Until the catapult fires, a light line hooked to a wire loop steadies each side of the drone's wing. Design the piece inside the wing's nose that anchors the loop's two legs to the end rib.

- The legs are 2.5 mm wire, parallel, 28 mm apart along the span. They run straight aft, and end 21 mm behind the back of the leading edge strip.
- The rib's face lies 8.75 mm outboard of the outer leg's centre, measured at the legs' height. It leans inboard by 4.4° toward the top.
- The skins leave 10 mm below the legs' centreline and 14 mm above it.
- The line pulls straight ahead with up to 50 N.
- The loop is glued in last, from the front, with the wing closed.

Make it for 600 pieces a year.

I want a small solid block with two holes and one good glue face, so I saw it from beech strip. Beech is hard enough to drill cleanly for thin wire, and the only special cut is a 4.4° mitre that lies flat on the rib.

The block is 44 mm long, which leaves about 6 mm of wood beyond the inner leg's hole. It is 10 mm high and clears both skins. It is 18 mm deep fore and aft, and starts 7 mm behind the leading edge strip, so each leg sits in 14 mm of wood. The two legs have about 220 mm² of glue, and 50 N loads it with 0.2 MPa.

The mitre face sees more. The pull acts 22.75 mm from the rib, which makes 1.14 N m. On a face 10 x 18 mm that is about 2 MPa, and the depth is what keeps it low. The mitre is end grain, which soaks up glue and would starve the joint. So I brush it with thin epoxy first, and bond it with thickened epoxy while that is still tacky. The holes are 2.6 mm and go right through, so air and spare glue can escape as the legs slide in.

The model, in build123d:

```python
"""Nose block. It holds a wire loop, and its mitre lies on the end rib.

The origin is midway between the legs, at their height, 16 mm behind the back of the leading edge strip.
On the left wing x runs forward, y outboard and z up. The right wing takes the same block, turned half round about z.
"""

import math
from build123d import *

BOND = 0.1
RIGHT, LEFT = -1, 1
SIDES = (LEFT, RIGHT)
THICK_PLY = 6
DIHEDRAL = 4.4
CENTRE_HALF = 340
NOSE_BLOCK = (44, 18, 10)
NOSE_Z = 3
LOOP_Y = 311
LOOP_W = 28
LOOP_WIRE = 2.5
NOSE_BLOCK_END = CENTRE_HALF - LOOP_Y - THICK_PLY / math.cos(math.radians(DIHEDRAL)) - NOSE_Z * math.tan(math.radians(DIHEDRAL))


def tan(degrees):
    return math.tan(math.radians(degrees))


def bore(place, d, depth, above=2):
    """A hole down the z axis of place."""
    with Locations(place * Pos(0, 0, (above - depth) / 2)):
        Cylinder(d / 2, depth + above, mode=Mode.SUBTRACT)


def loop_holes():
    return [Pos(NOSE_BLOCK[1] / 2, way * LOOP_W / 2, 0) * Rot(0, 90, 0) for way in SIDES]


length, width, height = NOSE_BLOCK
with BuildPart() as part:
    with BuildSketch(Plane.YZ):
        lean = height / 2 * tan(DIHEDRAL)
        Polygon((NOSE_BLOCK_END - length, -height / 2), (NOSE_BLOCK_END + lean, -height / 2), (NOSE_BLOCK_END - lean, height / 2), (NOSE_BLOCK_END - length, height / 2), align=None)
    extrude(amount=width / 2, both=True)
    for place in loop_holes():
        bore(place, LOOP_WIRE + BOND, width + 2)

result = part.part
```
